- Hangs a drone's body on the axle of its two wheels.
- Datum, mm: x from the centre plane, y rearward and z up from the axle's axis.
- Axle: 8 across. Clamp blocks, 7 wide, hold it from below at x ±35, with M2 screws 7 before and behind it. The axle bows in a landing. A collar on it, 13 across, stands 0.3 outside each clamp and stops it endwise.
- Above: a deck at z 20, 1.5 thick, under a 2 mm plate. M2 screws come down at (±52, −4), (±31, 2) and (38, −7); 3.6 locating holes at (±45, −3.5).
- Below: the belly tray, with the battery, hangs at z −6.5 from M2 screws at (±26, −10.5).
- Loads: 240 N upward at each clamp in a fall; a knock of 30 N from the side on a wheel's rim, 138 below the axle.
- Stay outside the duct walls, radius 40.7 about (±73, −52) and (±56.5, 47). Within x ±18 stay below z 9, under circuit boards.
- It goes in from below.
- 25 a year.

A landing pushes 240 N up at each clamp. I carry it straight up into the deck and plate, where a 2 mm flange spreads it, so the screws are not pulled by it. A side knock comes in through a collar and runs along the web. It also tilts the axle and pulls one clamp down with 30 x 138 / 70 = 59 N; that does hang on the screws, about 30 N on each of the clamp's two, which is little for M2.

Both saddles are one piece, which keeps them in line. A 2 mm web joins them and dips to z 7 under the circuit boards. It is printed in PA12 on its side, so that the layers lie along the web and not across it.

Each saddle touches the axle on a land 2.5 mm wide between two flares, on which the axle can rock as it bows. The pressure is 240 / (8 x 2.5) = 12 MPa. The saddles are 7 mm wide with round ends; square rear corners would touch the duct wall.

A 3 mm rib stands over each saddle, and a solid neck joins it to the foot that carries the tray. Eleven heat-set inserts take the screws; a twelfth hole, there by symmetry, stays empty. Two tapered pegs find the deck's holes as the bridge goes in.

CAD program (build123d, mm):

```python
"""Axle bridge. Carries both saddles between the frame plate's wings and the belly tray, clear of the duct walls.

The origin here lies on the centre plane, 3 behind the axle's axis and 2 below it."""

from build123d import *

PLAY = 0.3  # a side, between printed faces
INSERT_HOLE = 5.5
BOSS_D = 6
BOSS_H = 6.5
AXLE_Y, AXLE_Z = -3, 2  # where the axle passes between the ducts, 2 clear of the rear ones
AXLE_SLEEVE_D = 8
BLOCK_X = 35
BLOCK_SPAN = 14
BLOCK_W = 7
BLOCK_GAP = 0.4
SADDLE_LAND, SADDLE_MOUTH, SADDLE_H, SADDLE_Z = 2.5, 8.8, 7.5, AXLE_Z + BLOCK_GAP
BRIDGE_Y, BRIDGE_T, BRIDGE_TIE, BRIDGE_BAY = -10, 2, 9, (19, 25)  # its web: place, thickness, top under the boards, x where it rises
BRIDGE_FLANGE = [(25, -13), (40, -14), (55.5, -10), (55.5, -4), (38, 2.5), (25, 2.5)]
BRIDGE_FOOT, BRIDGE_PEG, PEG_D = (26, -13.5), (45, -6.5), 3
DUCT_TOP = 23.5
DUCT_BOTTOM = -4.5
DECK_T = 1.5
DECK_UNDER = DUCT_TOP - DECK_T
WING_SCREWS = [(52, -7), (31, -1)]
SPARE_SCREW = (38, -10)  # fitted on the left only
UP = (Align.CENTER, Align.CENTER, Align.MIN)
DOWN = (Align.CENTER, Align.CENTER, Align.MAX)
SIDES = (-1, 1)


def saddle_bore():
    """A short land between two flares, on which the axle rocks as it bows."""
    with BuildPart() as bore:
        with BuildSketch():
            half = [(SADDLE_LAND / 2, AXLE_SLEEVE_D / 2), (BLOCK_W / 2, SADDLE_MOUTH / 2), (BLOCK_W / 2, 0)]
            Polygon(*half, *[(-x, y) for x, y in reversed(half)], align=None)
        revolve(axis=Axis.X)
    return bore.part


def insert_hole():
    """For an M2 heat-set insert that goes in along z."""
    Cylinder(3 / 2, INSERT_HOLE, align=UP, mode=Mode.SUBTRACT)
    Cone(3.5 / 2, 2.5 / 2, 0.5, align=UP, mode=Mode.SUBTRACT)


SADDLE_SCREWS = [(BLOCK_X, AXLE_Y + end * BLOCK_SPAN / 2) for end in SIDES]

top_screws, (foot_x, foot_y) = [*WING_SCREWS, SPARE_SCREW], BRIDGE_FOOT
inner, outer, saddle_top, boss_end = BLOCK_X - BLOCK_W / 2, BLOCK_X + BLOCK_W / 2, SADDLE_Z + SADDLE_H, DECK_UNDER - BOSS_H
tip = WING_SCREWS[0][0]
with BuildPart() as bridge:
    with BuildSketch(Plane.XZ.offset(-BRIDGE_Y)):  # web
        Polygon((0, DUCT_BOTTOM), (foot_x, DUCT_BOTTOM), (foot_x, SADDLE_Z), (outer, SADDLE_Z), (outer, saddle_top), (tip, boss_end + 1), (tip, DECK_UNDER), (BRIDGE_BAY[1], DECK_UNDER), (BRIDGE_BAY[0], BRIDGE_TIE), (0, BRIDGE_TIE), align=None)
    extrude(amount=BRIDGE_T / 2, both=True)
    with BuildSketch(Plane.XY.offset(DECK_UNDER)) as flange:
        Polygon(*BRIDGE_FLANGE, align=None)
        fillet(flange.vertices(), 2)
    extrude(amount=-BRIDGE_T)
    with BuildSketch(Plane.XY.offset(SADDLE_Z)):  # saddle
        with Locations((BLOCK_X, AXLE_Y)):
            SlotCenterToCenter(BLOCK_SPAN, BLOCK_W, rotation=90)
    extrude(amount=SADDLE_H)
    with BuildSketch(Plane.YZ.offset(BLOCK_X)):  # rib from the saddle up to the flange
        Polygon((BRIDGE_Y, saddle_top), (AXLE_Y + BLOCK_SPAN / 2 + 2, saddle_top), (BRIDGE_FLANGE[-1][1] - 0.5, DECK_UNDER), (BRIDGE_Y, DECK_UNDER), align=None)
    extrude(amount=(BRIDGE_T + 1) / 2, both=True)
    with Locations((foot_x, foot_y, DUCT_BOTTOM)):  # foot for the belly tray
        Cylinder(BOSS_D / 2 + 0.2, saddle_top - DUCT_BOTTOM, align=UP)
    with BuildSketch(Plane.XY.offset(SADDLE_Z)):  # solid neck from the foot to the saddle
        SlotCenterPoint((Vector(BRIDGE_FOOT) + Vector(SADDLE_SCREWS[0])) / 2, BRIDGE_FOOT, BOSS_D)
    extrude(amount=SADDLE_H)
    with BuildSketch(Plane.XY.offset(saddle_top)):  # gusset between web, foot and saddle
        Polygon((BRIDGE_BAY[0] - 9, BRIDGE_Y), (foot_x, foot_y - 2.5), (BLOCK_X, BRIDGE_Y - 2), (BLOCK_X, AXLE_Y + 3), (inner, AXLE_Y + 3), align=None)
    extrude(amount=-BRIDGE_T)
    with Locations(Pos(0, 0, DECK_UNDER)), Locations(*top_screws):
        Cylinder(BOSS_D / 2, BOSS_H, align=DOWN)
    with Locations((*BRIDGE_PEG, DECK_UNDER)):
        Cone(PEG_D / 2, PEG_D / 2 - PLAY, DECK_T - PLAY, align=UP)
    with Locations((BLOCK_X, AXLE_Y, AXLE_Z)):
        add(saddle_bore(), mode=Mode.SUBTRACT)
    with Locations(*[Pos(x, y, DECK_UNDER) * Rot(X=180) for x, y in top_screws], *[Pos(x, y, SADDLE_Z) for x, y in SADDLE_SCREWS], Pos(foot_x, foot_y, DUCT_BOTTOM)):
        insert_hole()
    mirror(about=Plane.YZ)

result = bridge.part
```
